A cloth-cutting machine holds its work down by suction. Below the bed is a welded steel tub, and this piece is one of the two equal halves of its floor.

- Inside, the tub measures 3,122 mm between end walls and 2,120 mm between side plates. The floor is welded to all four.
- It lies on steel cross tubes 100 mm wide. Measured from the infeed wall's inner face, their centres are at 50, 822, 1,562, 2,302 and 3,082 mm.
- Suction in the tub reaches 20 kPa and pulls the floor upward, off the tubes.
- The joint between the halves must be airtight and supported.
- 240 a year.

Suction lifts the floor, so the cross tubes help only if it is welded to them. With stitch welds along the tubes, the widest free span is 780 - 100 = 680 mm.

S235 plate welds to the rest of the tub. At 8 mm, a strip fixed at both ends sees 0.02 x 680² / 12 = 771 N mm per mm of width, or 72 MPa, and bows about 1.1 mm. A 5 mm plate would see 185 MPa and bow more than 4 mm.

Each half is 1,561 x 2,120 mm. The joint then falls 1 mm from the centre of the middle tube, which backs the weld. The plate is a plain laser-cut rectangle with no holes, so nothing in it can leak and either half fits either place.

CAD program (CadQuery, mm):

```python
"""Tub floor."""

import cadquery as cq

TUB_Y = 1060
WALL = 8
TUB_END = 3138

FLOOR_LENGTH = TUB_END / 2 - WALL

result = cq.Workplane("XY").box(FLOOR_LENGTH, 2 * TUB_Y, WALL, centered=(True, True, False))
```
